- A 6-32 × 1 1/4 screw crosses a hollow aluminium arm, 25.4 mm deep with 1.6 mm walls, and fastens it to a threaded block on the far side.
- This part must carry the screw's 700 N to the far wall, so that the arm isn't squeezed flat.
- It goes in from outside, after the arm is in place, through a 5.7 mm hole in the near wall. The far wall's hole is 3.7 mm.
- Screw: thread 3.5 mm, head 5.7 mm across. It needs at least 5 mm of thread in the block.
- Eight per camera head, 2,400 a year.

The load is pure compression through a narrow hole, so a plain turned sleeve in 6061-T6 is enough.

It is 5.6 mm outside, to drop through the 5.7 mm hole, and 3.7 mm inside, to clear the screw. Chamfers of 0.2 mm help it in. The smaller end face that they leave is 10.5 mm², which carries 700 N at 67 MPa.

Length matters most. From the far wall's inner face to the near wall's outer face is 25.4 − 1.6 = 23.8 mm. I make the sleeve 24.1 mm, so it stands 0.3 mm proud and the screw head bears on it alone, never on the near wall. The screw still reaches 31.75 − 24.1 − 1.6 = 6.05 mm into the block.

Both ends are alike, so it can't go in the wrong way round.

The model, in build123d:

```python
"""Arm spacer."""

from build123d import *

CLEAR_D = 3.7
TUBE_H = 25.4
WALL = 1.6
ARM_SPACER_D, ARM_SPACER_EDGE = 5.6, 0.2
SPACER_PROUD = 0.3
ARM_SPACER_L = TUBE_H - WALL + SPACER_PROUD
ON_FLOOR = (Align.CENTER, Align.CENTER, Align.MIN)


def rims(part, diameter, *heights):
    """The round edges of that diameter at those heights."""
    return [e for e in part.edges().filter_by(GeomType.CIRCLE)
            if abs(2 * e.radius - diameter) < 0.001 and any(abs(e.arc_center.Z - z) < 0.001 for z in heights)]


with BuildPart() as spacer:
    Cylinder(ARM_SPACER_D / 2, ARM_SPACER_L, align=ON_FLOOR)
    chamfer(rims(spacer, ARM_SPACER_D, 0, ARM_SPACER_L), ARM_SPACER_EDGE)
    Hole(CLEAR_D / 2)

result = spacer.part
```
